- A care bed's upper frame rests on four rollers at the tips of its lifting arms. This part is the track for one roller.
- Roller: 31 mm diameter, 12 mm wide, with its axis across the bed. It travels 250 mm along the bed as the bed rises.
- The track hangs under a frame tube 25 mm wide. The roller's mid-plane lies 20 mm inboard of the tube's mid-plane.
- At the low end of travel a crossing structure begins 25 mm beyond the roller's axis.
- In that position the roller's screw, with a head of 18 mm, must go in from the outboard side.
- Load: about 1.3 kN upward from the roller. The frame must not lift off if someone sits on its end.
- 1,200 a year, for left and right, head and foot. Powder coated.

The roller needs a running face above it and a catch below, which is what a channel on its side gives. A section of 40 x 25 x 4 in S355 leaves 32 mm between its flanges, 1 mm more than the roller before the coating takes its share.

The upper flange lies against the frame tube, and the roller's middle stands only about 8 mm outside the tube's edge. The load spreads at about 45 degrees, so some 16 mm of length bears it: 1,300 x 8 / 43 mm³ is about 240 MPa, against a yield of 355 MPa.

The length is 300: 22 before the roller's axis at the low end, 250 of travel and 28 beyond. The 22 keeps it short of the crossing structure.

A 20 mm hole in the back, 22 from the end, faces the roller at its lowest position and passes the screw's head. The section is the same either way up, so a single piece suits all four places. I drill a hole at each end, so that it can't be welded on the wrong way round.

CAD program (build123d, mm):

```python
"""Lift channel, drawn lying on its back. In the bed the back stands outboard and the flanges point inboard."""

from build123d import *

LIFT_CHANNEL = (40, 25, 4)
CHANNEL_L, CHANNEL_START, ACCESS_D = 300, 22, 20


def channel(section, length):
    """Channel along x about its middle; the back lies in z = 0 and the flanges point up."""
    height, flange, wall = section
    with BuildPart() as part:
        with BuildSketch(Plane.YZ):
            Rectangle(height, flange, align=(Align.CENTER, Align.MIN))
            with Locations((0, wall)):
                Rectangle(height - 2 * wall, flange, align=(Align.CENTER, Align.MIN), mode=Mode.SUBTRACT)
        extrude(amount=length / 2, both=True)
    return part.part


blank = channel(LIFT_CHANNEL, CHANNEL_L)
holes = [((s * (CHANNEL_L / 2 - CHANNEL_START), 0, 0), (0, 0, 1), ACCESS_D, LIFT_CHANNEL[2]) for s in (-1, 1)]
taper = 0

with BuildPart() as part:
    add(blank)
    for start, way, d, depth in holes:
        with BuildSketch(Plane(start, z_dir=way)):
            Circle(d / 2)
        extrude(amount=depth, taper=taper, mode=Mode.SUBTRACT)

result = part.part
```
